The turret is the turning shoulder of a desktop arm: it holds two servos face to face, and the links swing between them. 20 a year, indoors.

Datum: turning axis, heights above the base board; x forward.
- Stands on a disc at z = 52.4 with M3 inserts at (±19.5, ±21.5) and a central key 22 × 7 × 1.6 mm, round in front.
- Shoulder axis along y at z = 92: a 4 mm pin. Links fill y = −19.5 to 19.5 except a central slot, 8.4 mm wide.
- Servos: case 40.4 × 20, centred at z = 81.9; ears 54.5 mm long seat at y = ±31.1, with 4.4 mm holes at 49.5 × 10 and ribs 1.6 wide, 1.2 high facing inward.
- Servo plates: M3 at x = ±16, z = 81.9. The −y screws enter from inside, the +y screws from outside.
- Levelling rod: pivot at x = −45, z = 92, rod face y = 21.5; 4 mm tube held 3.3 mm deep before a 4 × 4 mm insert.
- Each servo stalls at 1.0 N m.

Two cheeks for the servos and a lug for the pin rise from one floor. Printed upright in PLA, with support under the ear and in the windows, they come out as one piece and stay in line. The pin's hole and the tube's seat are reamed.

The cheeks are 5 mm thick and stand 50 mm apart inside. The lug is 8 mm thick, widens to 30 mm at its foot and has ribs fore and aft.

Each servo sits on a 1.1 mm pad. Four tapered pegs fill its ears' holes and share the stall torque: 1.0 / (4 × 0.025) = 10 N each. Grooves 3 mm wide clear the ribs, so the ears lie flat.

The −y screws can't be reached at an angle between the cheeks. Two hexagonal holes, 5.8 mm across flats, let a driver through the +y cheek; flange nuts then sit in them for the other plate.

The rod's ear grows from the +y cheek, with a boss inward to y = 21.7.

The part in CadQuery (millimetres):

```python
"""Turret."""

import cadquery as cq

SHOULDER_Z = 92
EAR_L = 45
CLEAR = 3.4
HEAD_D, HEAD_H, HEAD_LAND = 5.6, 1.65, 0.35
SINK_R = HEAD_D / 2 + HEAD_LAND
BUSH_BORE = 3.1
SHORT_BUSH_L = 6
PIVOT_HOLE, BUSH_HOLE = 4.03, 3.97  # reamed: to run on tube or pin, and to grip the tube
MOUTH = 0.3  # their lead-in
INSERT_L = 4
INSERT_WELL = 5
GAP = 0.2  # between two links
END_PLAY = 0.1  # under a pivot screw's head
HEAD_OVER_BUSH = HEAD_H - (BUSH_BORE - 3) / 2
LINK_T = 4
ROD_T = 5
EYE_D = 9.6
EDGE = 0.6
LEAD_IN = 0.4
NUT_FLATS = 5.5
NUT_FLANGE_D = 8
NUT_FLANGE_T = 0.7
NUT_CONE_H = 0.6
PUSH_FIT = 0.2
SERVO_L, SERVO_W, SERVO_AX = 40.4, 20, 10.1
SERVO_EARS, SERVO_EAR_T = 54.5, 2.5
SERVO_HX, SERVO_HY, SERVO_HOLE = 49.5, 10, 4.4
EAR_RIB_W, EAR_RIB_H = 1.6, 1.2  # a tapering rib on the gear side of each ear
SERVO_MID = SERVO_AX - SERVO_L / 2
EAR_HOLES = [(SERVO_MID + x, y) for x in (-SERVO_HX / 2, SERVO_HX / 2) for y in (-SERVO_HY / 2, SERVO_HY / 2)]
PEG_H, PEG_TIP = 2, 3.8  # tapered pegs fill the ears' holes and take the servo's torque
WINDOW_L, WINDOW_W = SERVO_L + 0.5, SERVO_W + 0.5
BEARING_W = 7
BEARING_Z = 40.8
BEARING_TOP = BEARING_Z + BEARING_W
RING_LIP = 1.2
HOUSING_TOP = BEARING_TOP + RING_LIP
KEY_L, KEY_W, KEY_PROUD = 22, 7, 1.6  # on the hub: centres and clocks disc and turret
DISC_T = 3
DISC_TOP = HOUSING_TOP + 0.4 + DISC_T
FLOOR_DOTS = [(21, -14), (21, 14)]
DOT_D = 1.6
TURRET_L, FLOOR_TOP, TURRET_TOP, CHEEK_R = 52, 56, 111, 14
FLOOR_T = FLOOR_TOP - DISC_TOP
CHEEK_IN, CHEEK_OUT = 25, 30
FLOOR_SCREWS = [(x, y) for x in (-19.5, 19.5) for y in (-21.5, 21.5)]
LUG_T, LUG_TOP_R, LUG_FOOT, LUG_BLEND = 8, 9, 15, 9
RIB_T, RIB_H = 4, 13
PAD_H, PAD_W = 1.1, 24.4  # on each cheek, under the servo's ears
EAR_RIB_ROOM = 0.7  # round the ears' ribs, so that the ears lie flat on the pad
SERVO_Y = CHEEK_OUT + PAD_H + SERVO_EAR_T
PLATE_SCREW_X = 16
PLATE_Z = SHOULDER_Z + SERVO_MID
DRIVER_FLATS = NUT_FLATS + 0.3  # passes the near plate's screws and their driver, then holds the far plate's nuts
SHORT_DEEP = SHORT_BUSH_L + HEAD_OVER_BUSH - GAP - LINK_T - END_PLAY  # how deep a bush stands in the link that carries it
SEAT_L = SHORT_DEEP + INSERT_L
TRIANGLE_Y = 10
LEVEL_Y = TRIANGLE_Y + LINK_T + GAP  # the levelling rod's -y face at its upper end, where it meets the next link
REAR_ROD_Y = LEVEL_Y + SEAT_L - ROD_T
EAR_Y = REAR_ROD_Y + ROD_T + GAP  # the ear's boss holds the rear rod clear of the servo's collar


def near(y):
    """The side plane at y, seen from -y: its x and y are the piece's x and z."""
    return cq.Workplane("XZ", origin=(0, y, 0))


def cheek(y):
    return (
        cq.Workplane("XY", origin=(0, y, DISC_TOP))
        .box(TURRET_L, CHEEK_OUT - CHEEK_IN, TURRET_TOP - DISC_TOP, centered=(True, False, False))
        .edges("|Y and >Z")
        .fillet(CHEEK_R)
    )


def ear_ribs(way, grow=0):
    """The ribs of a standard servo on this side: highest at its case, they run out at the ears' tips."""
    tip, case, top = SERVO_EARS / 2, SERVO_L / 2, SERVO_EAR_T + EAR_RIB_H + grow
    ribs = [(-tip, 0), (tip, 0), (tip, SERVO_EAR_T + grow), (case, top), (-case, top), (-tip, SERVO_EAR_T + grow)]
    return (
        cq.Workplane("YZ")
        .polyline([(way * (SERVO_Y - h), PLATE_Z + z) for z, h in ribs])
        .close()
        .extrude(EAR_RIB_W / 2 + grow, both=True)
    )


def key_shape(height, grow=0):
    """Round in front and square behind, so that it fits one way only."""
    return (
        cq.Workplane("XY")
        .box(KEY_L + 2 * grow, KEY_W + 2 * grow, height, centered=(True, True, False))
        .edges("|Z and >X")
        .fillet(KEY_W / 2 - 0.5 + grow)
    )


half, floor = TURRET_L / 2, FLOOR_TOP
turret = cq.Workplane("XY", origin=(0, 0, DISC_TOP)).box(TURRET_L, 2 * CHEEK_IN, FLOOR_T, centered=(True, True, False))
turret = turret.union(cheek(-CHEEK_OUT).faces("<Y").edges("not <Z").chamfer(1.2))
turret = turret.union(cheek(CHEEK_IN))

# the ear of the rear levelling rod
ear = (
    near(CHEEK_OUT)
    .polyline([
        (-EAR_L - 2.4, SHOULDER_Z - 4.1),
        (-half, SHOULDER_Z - 17),
        (0, SHOULDER_Z),
        (-half + CHEEK_R - 4, TURRET_TOP - 0.6),
        (-EAR_L - 1.9, SHOULDER_Z + 4.4),
    ])
    .close()
    .extrude(CHEEK_OUT - CHEEK_IN)
)
eye = near(CHEEK_OUT).center(-EAR_L, SHOULDER_Z).circle(EYE_D / 2).extrude(CHEEK_OUT - CHEEK_IN)
turret = turret.union(ear.union(eye))

# central lug, blended into the floor
lug = (
    near(LUG_T / 2)
    .polyline([
        (-half, DISC_TOP),
        (half, DISC_TOP),
        (half, floor),
        (LUG_FOOT, floor),
        (LUG_TOP_R - 0.1, SHOULDER_Z + 1),
        (0.1 - LUG_TOP_R, SHOULDER_Z + 1),
        (-LUG_FOOT, floor),
        (-half, floor),
    ])
    .close()
    .extrude(LUG_T)
    .edges("|Y")
    .edges(cq.selectors.BoxSelector((-LUG_FOOT - 1, -LUG_T, floor - 1), (LUG_FOOT + 1, LUG_T, floor + 1)))
    .fillet(LUG_BLEND)
)
lug = lug.union(near(LUG_T / 2).center(0, SHOULDER_Z).circle(LUG_TOP_R).extrude(LUG_T))
turret = turret.union(lug)

# its ribs
ribs = (
    near(RIB_T / 2)
    .polyline([(1 - half, floor), (half - 1, floor), (half - 1 - RIB_H, floor + RIB_H), (1 - half + RIB_H, floor + RIB_H)])
    .close()
    .extrude(RIB_T)
)
turret = turret.union(ribs)

for way in (-1, 1):
    face_y = way * (CHEEK_OUT + PAD_H)
    # pad under the ears
    pad = cq.Workplane("XY").box(PAD_W, PAD_H, SERVO_EARS).edges("|Y").fillet(2)
    turret = turret.union(pad.translate((0, way * (CHEEK_OUT + PAD_H / 2), PLATE_Z)))
    window = cq.Workplane("XY").box(WINDOW_W, CHEEK_OUT + PAD_H - CHEEK_IN, WINDOW_L)
    turret = turret.cut(window.translate((0, way * (CHEEK_IN + CHEEK_OUT + PAD_H) / 2, PLATE_Z)))
    turret = turret.edges(
        cq.selectors.BoxSelector(
            (-WINDOW_W / 2 - 0.5, face_y - 0.1, PLATE_Z - WINDOW_L / 2 - 0.5),
            (WINDOW_W / 2 + 0.5, face_y + 0.1, PLATE_Z + WINDOW_L / 2 + 0.5),
        )
    ).chamfer(LEAD_IN)
    turret = turret.cut(ear_ribs(way, EAR_RIB_ROOM))
    for z, x in EAR_HOLES:
        peg = cq.Solid.makeCone(
            SERVO_HOLE / 2, PEG_TIP / 2, PEG_H, cq.Vector(x, face_y, SHOULDER_Z + z), cq.Vector(0, way, 0)
        )
        turret = turret.union(cq.Workplane(obj=peg))

plate_screws = [(-PLATE_SCREW_X, PLATE_Z), (PLATE_SCREW_X, PLATE_Z)]
turret = (
    turret.copyWorkplane(cq.Workplane("ZX", origin=(0, -CHEEK_IN, 0)))
    .pushPoints([(z, x) for x, z in plate_screws])
    .cskHole(CLEAR, 2 * SINK_R, 90)
)
# the driver's way to that screw; a flange nut closes it
driver_way = (
    near(CHEEK_OUT)
    .pushPoints(plate_screws)
    .polygon(6, DRIVER_FLATS, circumscribed=True)
    .extrude(CHEEK_OUT - CHEEK_IN)
)
turret = turret.cut(driver_way)
turret = turret.cut(
    near(CHEEK_IN).pushPoints(plate_screws).circle(NUT_FLANGE_D / 2 + PUSH_FIT).extrude(-NUT_FLANGE_T)
)
for x, z in plate_screws:
    nut_cone = cq.Solid.makeCone(
        NUT_FLANGE_D / 2, NUT_FLATS / 2, NUT_CONE_H, cq.Vector(x, CHEEK_IN + NUT_FLANGE_T, z), cq.Vector(0, 1, 0)
    )
    turret = turret.cut(cq.Workplane(obj=nut_cone))

# a reamed hole through the lug, with a lead-in at both ends
turret = turret.cut(near(LUG_T / 2).center(0, SHOULDER_Z).circle(PIVOT_HOLE / 2).extrude(LUG_T))
turret = turret.edges(
    cq.selectors.BoxSelector((-1, -LUG_T / 2 - 1, SHOULDER_Z - 1), (1, LUG_T / 2 + 1, SHOULDER_Z + 1))
).chamfer(MOUTH)

# the ear grips a bush, against an insert that is melted in from the other side, flush with the floor of a well
turret = turret.union(near(CHEEK_IN).center(-EAR_L, SHOULDER_Z).circle(EYE_D / 2 - EDGE).extrude(CHEEK_IN - EAR_Y))
turret = (
    turret.copyWorkplane(near(EAR_Y))
    .pushPoints([(-EAR_L, SHOULDER_Z)])
    .cskHole(BUSH_HOLE, BUSH_HOLE + 2 * MOUTH, 90)
)
well = CHEEK_OUT - EAR_Y - SHORT_DEEP - INSERT_L
turret = turret.cut(near(CHEEK_OUT).center(-EAR_L, SHOULDER_Z).circle(INSERT_WELL / 2).extrude(well))

# sits on the hub's key
turret = turret.cut(key_shape(KEY_PROUD + LEAD_IN, PUSH_FIT).translate((0, 0, DISC_TOP)))
turret = turret.edges(
    cq.selectors.BoxSelector(
        (-KEY_L / 2 - 1, -KEY_W / 2 - 1, DISC_TOP - 0.1), (KEY_L / 2 + 1, KEY_W / 2 + 1, DISC_TOP + 0.1)
    )
).chamfer(LEAD_IN)

top = cq.Workplane("XY", origin=(0, 0, floor))
turret = turret.cut(top.pushPoints(FLOOR_DOTS).circle(DOT_D / 2).extrude(-EDGE))
turret = turret.copyWorkplane(top).pushPoints(FLOOR_SCREWS).cskHole(CLEAR, 2 * SINK_R, 90)

result = turret
```
